- Ends a bellows on a robot's vertical shaft. The shaft turns inside at up to 114 rpm, while the bellows must not twist.
- Datum: the face toward the shaft's clamp collar, z toward the bellows.
- Bearing: sealed 6805, 25 × 37 × 7, from z 1.5 to 8.5. Its outer ring must be held both ways; a snap ring for 37 mm bores is 1.5 thick.
- Collar: its nose, Ø28.5, reaches in and presses on the bearing's inner ring. Its Ø38 face stays 2 mm short of the datum.
- Bellows: cuff made for a Ø50 seat, 14 long, under a band clamp 12 wide.
- It rides up and down with the shaft at 1.1 m/s; the bellows pulls only lightly.
- Cleanroom, 2,000 a year.

The loads are small, so the neighbours set this ring's size. I turn and part it from 6061-T6 bar, Ø50 outside for the cuff and 14 mm long, so the cuff and its band lie fully on metal.

The bearing drops in from the bellows' side. A Ø37 seat stops at a lip 1.5 mm thick with a Ø34 opening. The lip catches the outer ring and leaves 2.75 mm all round the collar's nose, so the turning and still parts don't touch. Behind the bearing, a Ø38.8 groove takes the snap ring and holds it the other way.

At the seat the wall is 6.5 mm, which the band clamp can't squeeze out of round enough to pinch the bearing. Both outer edges have a 0.5 mm chamfer, so the cuff slides on without being cut.

CAD program (CadQuery, mm):

```python
"""Bellows holder."""

import cadquery as cq

LEAD_IN = 0.5  # chamfer on seats and spigots
HOLDER_D, HOLDER_LENGTH, HOLDER_LIP, HOLDER_THROAT = 50, 14, 1.5, 34
BEARING = (25, 37, 7)  # 6805
BORE_RING = (38.8, 34.2, 1.5)
HOLDER_SEAT = HOLDER_LIP + BEARING[2]


def make_bellows_holder():
    holder = (
        cq.Workplane("XY")
        .circle(HOLDER_D / 2)
        .extrude(HOLDER_LENGTH)
        .edges("%CIRCLE")
        .chamfer(LEAD_IN)
        .faces(">Z")
        .workplane(origin=(0, 0, HOLDER_LENGTH))
        .cboreHole(HOLDER_THROAT, BEARING[1], HOLDER_LENGTH - HOLDER_LIP)
        .faces(">Z")
        .edges(cq.selectors.RadiusNthSelector(0))
        .chamfer(LEAD_IN)
    )
    # snap ring groove
    groove = (
        cq.Workplane("XY", origin=(0, 0, HOLDER_SEAT))
        .circle(BORE_RING[0] / 2)
        .extrude(BORE_RING[2] + 0.2)
    )
    return holder.cut(groove)


result = make_bellows_holder()
```
